- The rear half of an air cylinder's piston: it encloses a magnet, seats the guide ring and closes the stack. Datum: the front half's front face, positive to the rear.
- The front half ends in a wall at 7.5, then a 40.6 mm hub to 12.5 and a 23.95 mm pilot, whose end at 16.2 is the seat.
- Brittle ring magnet 57 x 41 x 5 on the hub; it may not be clamped. Outside switches must sense it.
- Guide ring: 59.8 mm inside, 9.6 mm wide, running in a 63 mm bore. It presses with up to 276 N.
- M12 x 40 cap screw, head 18 x 12, into the rod, whose end is at -3.5; 12,500 N of clamping.
- A rubber stop meets the rear face at 19. A cushion seal for a 33 mm shaft must engage for the last 20 mm; the cap's floor is 36.5 mm behind that face.
- 20,000 a year.

The magnet and the guide ring both want the same few millimetres of length, so I put one inside the other. A thin rim reaches forward over the magnet, and the guide ring sits on it over its full 9.6 mm.

The rim is 1.2 mm thick, between a 57.4 mm pocket and the 59.8 mm seat. It stops 0.2 mm short of the front half, and the magnet has 0.2 mm of end play. Clamping therefore goes straight through the seat at 16.2 and never through rim or magnet.

The part is turned from 6061-T6 bar, which is non-magnetic and strong. Under the screw's head there are 6.3 mm of metal, pressed with 12,500 / 122 = 103 MPa. The screw then reaches 14 mm into the rod.

A 33 mm sleeve, 24 mm long and tapered over its last 13 mm, serves the cushion seal. The screw's head is sunk inside it.

The model, in CadQuery:

```python
"""Magnet holder."""

import cadquery as cq

STROKE = 100
BODY_L = 94 + STROKE  # across the caps' outer faces
LEAD_IN, EDGE_BREAK = 0.5, 0.3  # chamfers on seats and spigots, and on the mouths of holes
CAP_T = 30.5
SPIGOT_H = 6.2
BARREL_L = BODY_L - 2 * CAP_T
PAD_RISE = 0.8  # the stop pads stand so far above the spigots
PISTON_L = BARREL_L - STROKE - 2 * (SPIGOT_H + PAD_RISE)
PISTON_D = 62.2
SLEEVE_D, SLEEVE_L, SLEEVE_TIP_D, SLEEVE_TAPER_L = 33, 24, 32.6, 13
SLEEVE_TIP_R, SLEEVE_ROOT_R = 2, 0.6
WEAR_AT, WEAR_GROOVE_W, WEAR_GROOVE_D = 7.5, 10, 59.8  # the holder's rim seats the wear ring over its whole width
MAGNET_OD = 57
MAGNET_T = 5
MAGNET_PLAY = 0.2
PILOT_D = 24
PILOT_L = 3.5
SCREW_CLEAR_D = 13
SCREW_WELL_D = 20
SCREW_SEAT = 22.5
HUB_Z = WEAR_AT + MAGNET_T
RIM_Z, FLANGE_Z = WEAR_AT + MAGNET_PLAY, HUB_Z + MAGNET_PLAY  # the holder's rim and flange stay clear of piston and magnet
PILOT_Z = FLANGE_Z + PILOT_L  # the holder seats here, straight under the screw's head

r, sleeve, pilot, end = PISTON_D / 2, SLEEVE_D / 2, PILOT_D / 2, PISTON_L + SLEEVE_L
pocket, seat = MAGNET_OD / 2 + MAGNET_PLAY, WEAR_GROOVE_D / 2
tip, groove_end = (SLEEVE_TIP_D / 2, end), WEAR_AT + WEAR_GROOVE_W
half = cq.Workplane("XZ").polyline([
    (SCREW_CLEAR_D / 2, PILOT_Z), (pilot, PILOT_Z), (pilot, FLANGE_Z + LEAD_IN), (pilot + LEAD_IN, FLANGE_Z),
    (pocket, FLANGE_Z), (pocket, RIM_Z + EDGE_BREAK), (pocket + EDGE_BREAK, RIM_Z), (seat - EDGE_BREAK, RIM_Z), (seat, RIM_Z + EDGE_BREAK),
    (seat, groove_end), (r, groove_end), (r, PISTON_L - LEAD_IN), (r - LEAD_IN, PISTON_L), (sleeve, PISTON_L), (sleeve, end - SLEEVE_TAPER_L), tip,
    (SCREW_WELL_D / 2 + LEAD_IN, end), (SCREW_WELL_D / 2, end - LEAD_IN), (SCREW_WELL_D / 2, SCREW_SEAT), (SCREW_CLEAR_D / 2, SCREW_SEAT),
]).close()
holder = half.revolve(360, (0, 0), (0, 1))
holder = holder.faces(">Z").edges(cq.selectors.RadiusNthSelector(-1)).fillet(SLEEVE_TIP_R)
holder = (
    holder.edges("%CIRCLE")
    .filter(lambda e: abs(e.radius() - sleeve) < 1e-3 and abs(e.Center().z - PISTON_L) < 1e-3)
    .fillet(SLEEVE_ROOT_R)
)

result = holder
```
